The lift needs a target that tells an inductive switch where home is. It rides on a guide carriage, under one of its M6 screws; take that screw's axis and the carriage's flange face as datum. The carriage body rises 5 mm inboard of the screw.

The switch is 8 mm in diameter and senses 2 mm. Its face looks inboard from 14.5 mm outboard of the screw, with its axis 45 mm above the flange face. At the top of travel it is 38.5 mm below the screw, and the carriage moves down 41 mm. The target runs in a slot in the column that begins 8.5 mm outboard, is 53 mm deep from the flange face, and extends from 11.5 mm above to 51.5 mm below the screw's top position. One per drive, 200 a year.

An inductive switch sees steel at its full range, so this is an angle of 1.5 mm DC01, laser-cut, bent once and zinc-coated.

The foot has one 6.6 mm hole. Its end stops 0.3 mm from the carriage body, which keeps the flag from turning when the screw is tightened.

The leg's outer face stands 13.5 mm from the screw, 1 mm short of the switch and half its range. It rises 50 mm, which covers the whole switch and stays 3 mm off the slot's floor.

At 15 mm the leg is nearly twice as wide as the switch. Its lower edge reaches the switch's axis after 31 mm of travel, and the flag still covers it at the bottom. At both ends of travel it keeps at least 3 mm from the slot's ends.

CAD program (build123d, mm):

```python
"""Home flag.

Z points up along the travel, -X outboard, and the leg rises toward +Y.
The screw's axis lies at X -28.5, Z 0, and the carriage's flange face at Y 89."""

from collections import namedtuple
from build123d import *

CHANNEL_Y = 75
CARRIAGE_BODY = 47
CARRIAGE_FLANGE = 14
CARRIAGE_HOLES = (57, 45)
FLAG_T, FLAG_W, FLAG_X, FLAG_TOP = 1.5, 15, -40.5, 139
PITCH = {2.5: 0.45, 3: 0.5, 4: 0.7, 5: 0.8, 6: 1, 8: 1.25, 10: 1.5}
CLEAR = {2.5: 2.9, 3: 3.4, 4: 4.5, 5: 5.5, 6: 6.6, 8: 9}
Holes = namedtuple("Holes", "kind d depth at through mouth sink")


def drilled(d, depth, at, through=True):
    return Holes("drill", d, depth, at, through, 0, 0)


def facing(point, normal):
    return Plane(point, z_dir=normal).location


def outline(points, plane=Plane.XY):
    """A sketch through corner points; a third number chamfers that corner."""
    path = []
    for before, here, after in zip(points[-1:] + points[:-1], points, points[1:] + points[:1]):
        corner = Vector(*here[:2])
        ways = [(Vector(*other[:2]) - corner).normalized() for other in (before, after)]
        path += [corner + way * here[2] for way in ways] if len(here) > 2 else [corner]
    with BuildSketch(plane, mode=Mode.PRIVATE) as sketch:
        with BuildLine():
            Polyline(*path, close=True)
        make_face()
    return sketch.sketch


def core_depth(h):
    """How deep the drill's full diameter goes in a blind hole."""
    return h.depth + {"tap": 3 * PITCH.get(h.d, 0), "ream": 1.5}.get(h.kind, 0)


def drill(table, plain=False):
    """Cuts a table of holes into the part being built; plain leaves out the drill's run-on."""
    for h in table:
        r = h.d / 2
        mouth = {"counterbore": [(h.mouth / 2, 0), (h.mouth / 2, -h.sink), (r, -h.sink)], "countersink": [(h.mouth / 2, 0), (r, -h.sink)]}.get(h.kind, [(r, 0)])
        core = r - {"tap": PITCH.get(h.d, 0) / 2, "ream": 0.1}.get(h.kind, 0)
        run_on = [(core, -h.depth), (core, -core_depth(h))] if core < r else []
        floor = [(0, -h.depth)] if h.through or plain or h.kind == "flat" else [*run_on, (0, -core_depth(h) - 0.36 * core)]
        cutter = Solid.revolve(outline([(0, 0), *mouth, (r, -h.depth), *floor], Plane.XZ).face(), 360, Axis.Z)
        with Locations(*h.at):
            add(cutter, mode=Mode.SUBTRACT)


def folded(inside, outside, t, radius, low, high):
    """Sheet of thickness t along Z, between two runs of corner points, with its bends rounded."""
    with BuildSketch(Plane.XY.offset(low), mode=Mode.PRIVATE) as section:
        with BuildLine():
            FilletPolyline(*inside, radius=radius)
            FilletPolyline(*outside, radius=radius + t)
            Line(inside[0], outside[0])
            Line(inside[-1], outside[-1])
        make_face()
    extrude(section.sketch, amount=high - low, dir=(0, 0, 1))


FLANGE_FACE = CHANNEL_Y + CARRIAGE_FLANGE
FLAG_TOE = -CARRIAGE_BODY / 2 - 0.3


def flag_run(t):
    return [(FLAG_TOE, FLANGE_FACE + FLAG_T - t), (FLAG_X - t, FLANGE_FACE + FLAG_T - t), (FLAG_X - t, FLAG_TOP)]


FLAG_HOLES = [drilled(CLEAR[6], FLAG_T, [facing((-CARRIAGE_HOLES[0] / 2, FLANGE_FACE + FLAG_T, 0), (0, 1, 0))])]

with BuildPart() as flag:
    folded(flag_run(0), flag_run(FLAG_T), FLAG_T, FLAG_T, -FLAG_W / 2, FLAG_W / 2)
    drill(FLAG_HOLES)

result = flag.part
```
